Two rows of tapping screws, 4.2 × 9.5 mm, hold a refrigeration unit on the 0.8 mm steel roof of a freezer, and each row needs something below the sheet that its threads can grip. Measured back from the cabinet's front, the screws of a row stand at 150, 375 and 600 mm, and pass through the unit's 2 mm base first. The 20 kg compressor shakes them and pushes sideways with 34 N when the freezer stands on a 10° slope. Along one row, 30 mm pipe sleeves come within 25 mm of the screws' line, and a baffle's screw enters 112 mm behind the front. The part is enclosed in foam for good; 4,000 a year.

A 4.2 mm tapping screw has a pitch of 1.4 mm, so the 0.8 mm roof alone holds little more than half a turn of thread. A 2 mm strip beneath it raises the grip to 2.8 mm, or two turns.

One strip serves all three screws of a row, so there is a single piece to place before foaming and the hole spacing is fixed by the part. It is 475 mm long and 25 mm wide. That leaves 12.5 mm to the pipe sleeves, and the front end stops 23 mm short of the baffle's screw.

The holes are 3.5 mm. A screw reaches 4.7 mm past the strip, which is more than its 3.4 mm point, so full thread engages.

I cut it by laser from galvanised DX51D sheet. It is flat, needs no folding, and the zinc suffices for a piece that nobody can reach again.

CAD program (FreeCAD, mm):

```python
"""Roof backing."""

import FreeCAD as App
import Part
from FreeCAD import Vector

UPRIGHT_W = 25
STRIP_T = 2
BASE_SCREWS = (-600, -375, -150)


def pad(size, radius, ends, centre=(0, 0)):
    x0, x1 = centre[0] - size[0] / 2, centre[0] + size[0] / 2
    y0, y1 = centre[1] - size[1] / 2, centre[1] + size[1] / 2
    block = Part.makeBox(x1 - x0, y1 - y0, ends[1] - ends[0], Vector(x0, y0, ends[0]))
    corners = [
        e
        for e in block.Edges
        if abs(e.Vertexes[0].Z - e.Vertexes[1].Z) > 1e-6
    ]
    return block.makeFillet(radius, corners)


def backing_strip(row):  # foamed in behind a row of tapping screws
    strip = pad((row[-1] - row[0] + UPRIGHT_W, UPRIGHT_W), 2, (0, STRIP_T), ((row[0] + row[-1]) / 2, 0))
    holes = [Part.makeCylinder(3.5 / 2, STRIP_T, Vector(x, 0, 0)) for x in row]
    return strip.cut(holes)


def make_roof_backing():
    return backing_strip(BASE_SCREWS)


result = make_roof_backing()
Part.show(result)
```
